The elbow of a welding robot joins two crossing drives. Datum: the elbow axis J3 along y (left), x forward, z up. The roll axis J4 runs along x at z = 200.
- J3 reducer, from the right: pilot 124 mm, seat at y = -72, twelve M8 on 145 mm.
- J3 motor, from the left: pilot 95 mm, face at y = -12, four M8 on 130 mm. Its shaft carries the reducer's input.
- J4 reducer, from the front: pilot 140 mm, seat at x = 166, twelve M6 on 158 mm.
- J4 belt: behind that unit, x = 105 to 138, to a motor 114.1 mm to the left.
- Feeder bracket: level, z = 108, M8 at x = -45 and 10, y = -47 and 5.
- Junction box, on the right: face at y = -94, M5 at x = 113 and 187, z = 143 and 241.
- J4 stop finger, on top: face at z = 298, M8 at x = 130 and 156, y = 0.
- Stop pin: 32 mm sleeve at radius 112, y = -104 to -86, met at 138° and 312° from x towards z, 24 kN.
- The upper arm passes at y = -103.5.
- Peaks: 1,020 N m on J3, 670 N m tilting J4.
- Light; IP54; 300 yearly.

Weight here loads the shoulder, and the shape is two drums at right angles with rooms inside. A cored sand casting in A356 gives both.

The J3 drum is 204 mm across and the J4 drum 206 mm, and a body joins them. It is hollow with 12 mm side walls. The core for that hollow leaves through a window in the left side.

Reducer and motor of J3 share a shaft, so both pilots are bored from the right in one set-up. The motor's face is then milled from the left.

The belt has a dry room 33 mm deep, open at the back for a cover. Its rim is 16 to 17 mm wide and takes screws, dowels and gasket.

Two lugs on the right flank reach to y = -100, where they meet the sleeve and still clear the upper arm by about 3.5 mm. A raised shelf takes the feeder bracket. Machined faces carry 3 mm of stock.

The model, in CadQuery:

```python
"""Elbow housing."""

import math
import cadquery as cq

ELBOW_OFFSET = 200  # J3 to the axis of J4
UP, LEFT, RIGHT, FRONT, BACK = (0, 0, 1), (0, 1, 0), (0, -1, 0), (1, 0, 0), (-1, 0, 0)
TOP = cq.Plane.named("XY")
SIDE = cq.Plane.named("XZ")  # side view: sketch x and y are x and z, heights run to the robot's right
END = cq.Plane.named("YZ")  # end view: sketch x and y are y and z, heights run forward
DRAFT = 1.5
STOCK = 3  # on cast faces that are machined


def facing(way, at=(0, 0, 0)):
    """The plane through a point that looks along way."""
    x_dir = (0, 1, 0) if abs(way[0]) > 0.9 else (1, 0, 0)
    return cq.Plane(cq.Vector(at), cq.Vector(x_dir), cq.Vector(way))


def polar(r, angle):
    return r * math.cos(math.radians(angle)), r * math.sin(math.radians(angle))


def circle_of(way, at, pcd, count, start=0):
    """The points of a bolt circle."""
    return [facing(way, at).toWorldCoords(polar(pcd / 2, start + 360 * k / count)) for k in range(count)]


def box_outline(x0, x1, y0, y1, r):
    return [(x1 - r, y0 + r, r), (x1 - r, y1 - r, r), (x0 + r, y1 - r, r), (x0 + r, y0 + r, r)]


def centred_box(x, y, size, r):
    return box_outline(x - size[0] / 2, x + size[0] / 2, y - size[1] / 2, y + size[1] / 2, r)


def arcs_of(outline, inset=0):
    """An outline is a band laid anticlockwise round circles (x, y, r), a hollow where r is negative. Gives each circle's arc: start, middle, end."""
    circles, headings, out = [(x, y, r - inset) for x, y, r in outline], [], []
    for (x0, y0, r0), (x1, y1, r1) in zip(circles, circles[1:] + circles[:1]):
        headings.append(math.atan2(y1 - y0, x1 - x0) - math.asin((r1 - r0) / math.hypot(x1 - x0, y1 - y0)))
    for (x, y, r), come, go in zip(circles, headings[-1:] + headings, headings):
        turn = (go - come) % math.tau if r > 0 else -((come - go) % math.tau)
        out.append([cq.Vector(x + r * math.sin(a), y - r * math.cos(a), 0) for a in (come, come + turn / 2, go)])
    return out


def outline_wire(outline, inset=0):
    arcs = arcs_of(outline, inset)
    return cq.Wire.assembleEdges([e for a, b in zip(arcs, arcs[1:] + arcs[:1]) for e in (cq.Edge.makeThreePointArc(*a), cq.Edge.makeLine(a[2], b[0]))])


def drafted(outline, plane, start, end, edge=0, draft=DRAFT):
    """The outline drawn from height start to end with draft, its far edge rounded."""
    taper = abs(end - start) * math.tan(math.radians(draft))
    near = outline_wire(outline).moved(cq.Location(cq.Vector(0, 0, start)))
    far = outline_wire(outline, taper).moved(cq.Location(cq.Vector(0, 0, end)))
    solid = cq.Workplane(obj=cq.Solid.makeLoft([near, far], True))
    if edge:
        solid = solid.edges(">Z" if end > start else "<Z").fillet(edge)
    return cq.Workplane(obj=solid.val().moved(cq.Location(plane)))


def parted(outline, plane, low, high, edge=0, draft=DRAFT):
    """A body that is drafted both ways from the parting at height 0."""
    return drafted(outline, plane, 0, low, edge, draft).union(drafted(outline, plane, 0, high, edge, draft))


def roofed(solid, x0, x1, y0, y1, plane=SIDE):
    """A solid whose flat faces are trimmed to a ridge on the parting, so that they draw."""
    return solid.intersect(parted(box_outline(x0, x1, y0, y1, 6), plane, -220, 220, draft=1.2))


def turned(profile, way=UP, at=(0, 0, 0)):
    """A profile of (diameter, height) or (diameter, height, fillet) revolved about way."""
    face = cq.Face.makeFromWires(cq.Wire.makePolygon([cq.Vector(p[0] / 2, 0, p[1]) for p in profile], close=True))
    for d, h, r in (p for p in profile if len(p) == 3):
        corner = cq.Vector(d / 2, 0, h)
        face = face.fillet2D(r, [min(face.Vertices(), key=lambda v: (v.Center() - corner).Length)])
    solid = cq.Solid.revolve(face, 360, cq.Vector(0, 0, 0), cq.Vector(0, 0, 1))
    return cq.Workplane(obj=solid.moved(cq.Location(facing(way, at))))


def rod(d, start, end, way=UP, at=(0, 0, 0)):
    return cq.Workplane(facing(way, at)).workplane(offset=start).circle(d / 2).extrude(end - start)


PITCH = {3: 0.5, 4: 0.7, 5: 0.8, 6: 1, 8: 1.25, 10: 1.5, 12: 1.75}
DRILL_POINT = 0.18  # height of a 140 degree point, in diameters
REAM_UNDER = 0.2
ZERO, NOTCH_DEPTH = 5, 3  # each axis has two holes or notches that line up at its zero, where a 5 mm gauge pin or key goes into both


def pocket(way, level, outline, high):
    """A floor or an open face at level, cleared to that height."""
    plane = END if way[0] else SIDE if way[1] else TOP
    face = cq.Face.makeFromWires(outline_wire(outline).moved(cq.Location(plane)))
    solid = cq.Solid.extrudeLinear(face, cq.Vector(way) * high)
    return cq.Workplane(obj=solid.translate(cq.Vector(way) * (sum(way) * level)))


def seat(way, at, d, depth, lead=0):
    """A round pocket from its mouth."""
    mouth = [(d, -lead), (d + 2 * lead, 0)] if lead else [(d, 0)]
    return turned([(0, 0), (0, -depth), (d, -depth), *mouth], way, at)


def drilled(way, points, size, depth, d, deep):
    """Holes of a size and depth, over a drilling of diameter d that goes on to deep."""
    profile = [(0, 0), (0, -deep - DRILL_POINT * d), (d, -deep), (d, -depth), (size, -depth), (size, 0)]
    return cq.Workplane("XY").newObject([turned(profile, way, p).val() for p in points])


def tapped(way, points, m, depth, pitch=None):
    pitch = pitch or PITCH[m]
    return drilled(way, points, m, depth, round(m - pitch + 1e-6, 1), depth + 2.5 * pitch)


def reamed(way, points, d, depth, past=1.5):
    """past: how far the drilling goes on beyond the reamer"""
    return drilled(way, points, d, depth, d - REAM_UNDER, depth + past)


class MIDDLE:  # servo
    pilot, pcd = 95, 130


class J3_GEAR:
    body_d, flange_d, flange, bolts = 124, 160, (14, 30), (145, 12, 8)


class J4_GEAR:
    body_d, length, flange_d, flange, bolts = 140, 68, 170, (16, 30), (158, 12, 6)


def case_threads(r, way, at):
    return circle_of(way, at, *r.bolts[:2], 180 / r.bolts[1])


PLUG_M = 10  # M10 x 1, for a port to ISO 9974; DIN 906 where the plug must lie flush
SLEEVE_D = 32  # of the J3 stop pin
OVERRUN = 2


def stop_lug(r, angle, sense, wide, *tail, corner=5):
    """The outline of a lug: a flat face, which the sleeve meets when its pin, at radius r and turning in that sense, has passed that angle, and a tail that runs into the casting."""
    (c, s), y = polar(1, angle + sense * OVERRUN), sense * (SLEEVE_D / 2 + corner)
    along = [r + k * sense * (wide / 2 - corner) for k in (-1, 1)]
    return [*((x * c - y * s, x * s + y * c, corner) for x in along), *tail]


J3_Y = -102
J3_RANGE, J3_STOP_R, J3_STOP_ANGLE, J3_LUG_Y = (-90, 80), 112, 230, -100
J3_ZERO_R, ZERO_LUG_R = 90, 10
ELBOW_RIGHT, ELBOW_LEFT, SHELF_Z = -84, 30, 108
ELBOW_SIDE = [(0, 0, 102), (95, -45, 20), (163, 110, 30), (168, 235, 25), (132, 235, 25), (72, 140, -35), (-61, 89, 16)]
ELBOW_WINDOW = [(118, 22, 10), (146, 78, 10), (104, 78, 10)]  # the core leaves here
ELBOW_HOLLOW, ELBOW_WALL = [(112, -8, 9), (160, 92, 8), (158, 158, 8), (128, 158, 8), (72, 140, -47), (50, 85, 7), (0, 0, -90)], 12
J3_BOSS_Y, J3_MOTOR_Y, J3_FLOOR_Y, J3_SEAT_Y = -94, -12, -36, J3_Y + J3_GEAR.flange[1]
ROLL_R, ROLL_FRONT, GEAR_FACE_X, GEAR_FLOOR_X = 103, 199, 105, 138  # the drum of J4, and the dry room of its belt
J4_X = 196
J4_SEAT_X, J4_END_X = J4_X - J4_GEAR.flange[1], J4_X - J4_GEAR.length - 2
J4_CENTRES = 114.1
GEAR_ROOM = (55, 36)
GEAR_RIM = (72, 52)
COVER_DOWEL, COVER_DOWEL_DEPTH, TENSION_X = 6, 8, 113  # two dowels locate cover and lid; the tension screw bears on the end of the belt's room
JUNCTION_AT, JUNCTION_SIZE = (150, -94, 192), (92, 116)
FINGER_Z = 298
J3_LUGS = [stop_lug(J3_STOP_R, J3_STOP_ANGLE + end, sense, 26, tail) for end, sense, tail in zip(J3_RANGE, (-1, 1), ((-34, 92, 16), (100, -26, 18)))]


def roll_axis(x, y=0, z=0):
    return x, y, ELBOW_OFFSET + z


def gear_hull(radii, z=0):
    return [(0, z, radii[0]), (J4_CENTRES, z, radii[1])]


def on_gear_rim(angles, motor=0):
    return [(motor * J4_CENTRES + y, z) for a in angles for y, z in [polar((GEAR_ROOM[motor] + GEAR_RIM[motor]) / 2, a)]]


J3_PLUGS = [(k * 65, J3_MOTOR_Y, 0) for k in (1, -1)]
GEAR_COVER_BOLTS = on_gear_rim((150, 210)) + on_gear_rim((30, -30), 1) + [(y, k * z) for y, z in ((36, 58), (76, 51)) for k in (1, -1)]
COVER_DOWELS, TENSION_SEAT = on_gear_rim((100, 260)), roll_axis(TENSION_X, J4_CENTRES + GEAR_RIM[1] - 2)
JUNCTION_BOLTS = [(JUNCTION_AT[0] + i * (JUNCTION_SIZE[0] / 2 - 9), JUNCTION_AT[1], JUNCTION_AT[2] + j * (JUNCTION_SIZE[1] / 2 - 9)) for i in (1, -1) for j in (1, -1)]
SHELF_BOLTS = [(x, y, SHELF_Z) for y in (-47, 5) for x in (-45, 10)]
FINGER_BOLTS = [roll_axis(x, 0, FINGER_Z - ELBOW_OFFSET) for x in (130, 156)]


def blended(body, piece, r):
    """Adds a piece and rounds the edges where it meets the body."""
    old = cq.Compound.makeCompound(body.edges().vals() + piece.edges().vals())

    def is_seam(edge):
        return old.distance(cq.Vertex.makeVertex(*edge.positionAt(0.5).toTuple())) > 1e-3

    return body.union(piece).edges().filter(is_seam).fillet(r)


def elbow_skin():
    rear, front = GEAR_FACE_X - 5, ROLL_FRONT + 5
    drum = turned([(0, rear), (2 * ROLL_R - 34, rear), (2 * ROLL_R, rear + 24, 20), (2 * ROLL_R - 6, front), (0, front)], FRONT, roll_axis(0))
    gear_case = drafted(gear_hull(GEAR_RIM, ELBOW_OFFSET), END, rear, GEAR_FLOOR_X + 14, draft=0)
    skin = (
        parted(ELBOW_SIDE, SIDE, -ELBOW_LEFT, -ELBOW_RIGHT, 12)
        .union(roofed(drum, rear, front, 0, 400))
        .union(roofed(gear_case, rear, GEAR_FLOOR_X + 14, 0, 400))
    )
    skin = blended(skin, drafted([(0, 0, 92), (0, J3_ZERO_R, ZERO_LUG_R)], SIDE, 60, -J3_BOSS_Y, 2), 4)
    junction = centred_box(*JUNCTION_AT[::2], (JUNCTION_SIZE[0] + 5, JUNCTION_SIZE[1] + 6), 13)
    skin = blended(skin, drafted(junction, SIDE, 0, STOCK - JUNCTION_AT[1], draft=1.2), 3)
    skin = blended(skin, parted(box_outline(-66, 32, 80, SHELF_Z + 5, 5), SIDE, 4 - ELBOW_LEFT, -ELBOW_RIGHT - 14, 2), 5)
    for lug in J3_LUGS:
        skin = skin.union(parted([(x, z, r + 2) for x, z, r in lug], SIDE, 12 - ELBOW_LEFT, -J3_LUG_Y, 2, 1.2))
    return skin


def elbow_rooms():
    """The rooms of J3 and of J4, and the hollow between them."""
    body, pilot = J3_GEAR.body_d - 2 * STOCK, MIDDLE.pilot - 2 * STOCK
    j3 = turned([(0, J3_BOSS_Y), (J3_GEAR.flange_d - 4, J3_BOSS_Y), (J3_GEAR.flange_d - 4, J3_SEAT_Y - STOCK), (body, J3_SEAT_Y - STOCK), (body, J3_FLOOR_Y - STOCK), (pilot, J3_FLOOR_Y - STOCK), (pilot, J3_MOTOR_Y + STOCK),
                 (158, J3_MOTOR_Y + STOCK, 2), (162, ELBOW_LEFT), (0, ELBOW_LEFT)], LEFT)
    j4 = (
        rod(J4_GEAR.body_d - 2 * STOCK, J4_END_X + STOCK, J4_SEAT_X + STOCK, FRONT, roll_axis(0))
        .union(rod(J4_GEAR.flange_d + 1 - 2 * STOCK, J4_SEAT_X + STOCK, ROLL_FRONT + 6, FRONT, roll_axis(0)))
        .union(drafted(gear_hull(GEAR_ROOM, ELBOW_OFFSET), END, GEAR_FACE_X - 6, GEAR_FLOOR_X, draft=0))
    )
    hollow = (
        parted(ELBOW_HOLLOW, SIDE, ELBOW_WALL - ELBOW_LEFT, -ELBOW_RIGHT - ELBOW_WALL, 4, 0.5)
        .cut(rod(J4_GEAR.flange_d + 20, 0, ROLL_FRONT, FRONT, roll_axis(0)))
        .union(drafted(ELBOW_WINDOW, SIDE, -ELBOW_LEFT, 0, draft=0))
    )
    return j3, j4, hollow


elbow = elbow_skin()
for room in elbow_rooms():
    elbow = elbow.cut(room)

elbow = (
    elbow
    # Seat and pilot of the J3 reducer
    .cut(seat(RIGHT, (0, J3_BOSS_Y, 0), J3_GEAR.flange_d + 2, J3_SEAT_Y - J3_BOSS_Y))
    .cut(seat(RIGHT, (0, J3_SEAT_Y, 0), J3_GEAR.body_d, J3_FLOOR_Y - J3_SEAT_Y, 0.8))
    # J3 case bolts
    .cut(tapped(RIGHT, case_threads(J3_GEAR, RIGHT, (0, J3_SEAT_Y, 0)), 8, 21))
    # Zero of J3
    .cut(reamed(RIGHT, [(0, J3_BOSS_Y, J3_ZERO_R)], ZERO, 10))
    # Face of the junction box, and its screws
    .cut(pocket(RIGHT, JUNCTION_AT[1], centred_box(*JUNCTION_AT[::2], (JUNCTION_SIZE[0] + 24, JUNCTION_SIZE[1] + 12), 2), 10))
    .cut(tapped(RIGHT, JUNCTION_BOLTS, 5, 11))
    # Face of the J3 motor
    .cut(seat(LEFT, (0, J3_MOTOR_Y + STOCK + 1, 0), 154, STOCK + 1))
    # Pilot of the J3 motor
    .cut(seat(RIGHT, (0, J3_FLOOR_Y, 0), MIDDLE.pilot, J3_MOTOR_Y - J3_FLOOR_Y + 1, 0.3))  # in one set-up with the reducer's
    .cut(turned([(0, 0), (0, -0.8), (MIDDLE.pilot, -0.8), (MIDDLE.pilot + 2 * 0.8, 0)], LEFT, (0, J3_MOTOR_Y, 0)))
    # J3 motor screws
    .cut(tapped(LEFT, circle_of(LEFT, (0, J3_MOTOR_Y, 0), MIDDLE.pcd, 4, 45), 8, 15))
    # J3 grease plugs
    .cut(tapped(LEFT, J3_PLUGS, PLUG_M, J3_MOTOR_Y - J3_FLOOR_Y, 1))
    # Front
    .cut(pocket(FRONT, ROLL_FRONT, centred_box(0, ELBOW_OFFSET, (2 * ROLL_R + 4, 2 * ROLL_R + 4), 2), 2 * STOCK))
    # Seat and pilot of the J4 reducer
    .cut(seat(FRONT, roll_axis(ROLL_FRONT), J4_GEAR.flange_d + 1, ROLL_FRONT - J4_SEAT_X))
    .cut(seat(FRONT, roll_axis(J4_SEAT_X), J4_GEAR.body_d + 0.1, J4_SEAT_X - J4_END_X, 0.8))
    # J4 case screws
    .cut(tapped(FRONT, case_threads(J4_GEAR, FRONT, roll_axis(J4_SEAT_X)), 6, 18))
    # Zero of J4
    .cut(pocket(FRONT, ROLL_FRONT - NOTCH_DEPTH, [(J4_GEAR.flange_d / 2 - 3, ELBOW_OFFSET, ZERO / 2), (ROLL_R + 1, ELBOW_OFFSET, ZERO / 2)], NOTCH_DEPTH + 1))
    # Seat of the tension screw
    .cut(rod(10, 0, STOCK, LEFT, TENSION_SEAT))
    # Face of the gear cover, its screws and dowels
    .cut(pocket(BACK, GEAR_FACE_X, box_outline(-ROLL_R, J4_CENTRES + GEAR_RIM[1] + 2, ELBOW_OFFSET - GEAR_RIM[0] - 2, ELBOW_OFFSET + ROLL_R, 2), 2 * STOCK))
    .cut(tapped(BACK, [roll_axis(GEAR_FACE_X, *p) for p in GEAR_COVER_BOLTS], 5, 12.5))
    .cut(reamed(BACK, [roll_axis(GEAR_FACE_X, *p) for p in COVER_DOWELS], COVER_DOWEL, COVER_DOWEL_DEPTH))
    # Shelf, and the feeder bracket screws
    .cut(pocket(UP, SHELF_Z, box_outline(-74, 40, ELBOW_RIGHT + 6, ELBOW_LEFT + 4, 11), 2 * STOCK))
    .cut(tapped(UP, SHELF_BOLTS, 8, 19))
    # Seat of the stop finger, and its screws
    .cut(pocket(UP, FINGER_Z, box_outline(GEAR_FACE_X, ROLL_FRONT, -40, 40, 2), 2 * STOCK))
    .cut(tapped(UP, FINGER_BOLTS, 8, 14))
)

result = elbow
```
